Please design one small belt pinion for both hand drives of a wafer robot: two per robot, 300 a year. Each drive is coupled to a 60-tooth wheel at 3:1 through an HTD 3M belt 6 mm wide, at 63.25 mm centres. The wafer sits 332 mm from the wheel's axis and must repeat within ±0.2 mm.

Distances run from the actuator's front face along its shaft:
- Shaft: 6 mm across, 19.5 mm long, with a 2 x 2 x 12 mm key from 6.5 to 18.5 mm, standing 0.8 mm proud.
- Belt's middle: 15.75 mm on the swap drive, 10.25 mm on the yaw drive.
- The large wheel guides the belt on one side only: the side away from the actuator on swap, the side towards it on yaw.
- Room: 5 to 20.5 mm. The swap pinion goes in on its shaft through a 23 mm hole.

Peak torque at the wheel is 2.6 N m, so 0.87 N m here, in both directions. The surrounding air is ISO class 3.

The two belt positions add up to 26 mm, so one pinion 13 mm long serves both drives. It sits between 6.5 and 19.5 mm on either shaft and is simply turned end for end.

A ratio of 3:1 gives 20 teeth. Their grooves match the belt's teeth without a gap: 0.1 mm of slack at the large wheel's 28.65 mm pitch radius would become 1.2 mm at the wafer. The toothed part is 7.5 mm wide for the 6 mm belt. One flange is enough, because the large wheel guards the belt's other edge. At 21 mm across, it passes the 23 mm hole.

Peak belt pull is 0.87 / 0.00955 = 91 N, over about eight teeth in mesh. The key carries the torque. Its keyway must fit it without play once anodised: 0.01 mm there, 3 mm from the axis, would become 0.37 mm at the wafer. An M3 set screw in the 14 mm hub presses on the key, stopping the pinion from sliding without a flat on the shaft.

It is turned from 7075, grooved and tapped, then hard anodised against belt wear, which would shed particles.

The part in CadQuery (millimetres):

```python
"""Hand pinion. z = 0 is its toothed end: on the swap drive 19.5 mm from the actuator's front face, with +z towards the actuator; on the yaw drive 6.5 mm from it, with +z away."""

import math
import cadquery as cq

KEY_HAND = (2, 12, 1.2)
HTD = {3: (0.38, 0.9, 1.25, 1.2), 5: (0.57, 1.5, 2.05, 1.7)}  # pitch line over the tips, radius of the belt's teeth, groove depth, belt's back
BELT_FLANGE_OVER = 3
ACTUATOR_SHAFT = (6, 19.5)

pitch, teeth, width = 3, 20, 7.5
bore = ACTUATOR_SHAFT[0]
hub_d, hub_h = 14, 4.5
set_screw = (3, 3)

set_screw_z = width + 1 + hub_h / 2
keyway_top = bore / 2 - KEY_HAND[2] + KEY_HAND[0] + 0.2
over, groove, depth, _ = HTD[pitch]
tip_d = round(pitch * teeth / math.pi - 2 * over, 2)
belt_flange_d = round(tip_d + BELT_FLANGE_OVER)
top = width + 1 + hub_h

part = (
    cq.Workplane("XY")
    .circle(tip_d / 2).extrude(width)
    .union(cq.Workplane("XY", origin=(0, 0, width)).circle(belt_flange_d / 2).extrude(1))
    .union(cq.Workplane("XY", origin=(0, 0, width + 1)).circle(hub_d / 2).extrude(hub_h))
    .cut(cq.Workplane("XY").circle(bore / 2).extrude(top))
)

grooves = (
    cq.Workplane("XY")
    .polarArray(tip_d / 2, 180 / teeth, 360, teeth)
    .slot2D(2 * depth, 2 * groove)
    .extrude(width)
)
screw_hole = cq.Workplane("YZ", origin=(0, 0, set_screw_z)).circle(set_screw[0] / 2).extrude(tip_d)
keyway = cq.Workplane("XY").box(keyway_top, KEY_HAND[0], top, centered=(False, True, False))

result = part.cut(grooves).cut(screw_hole).cut(keyway)
```
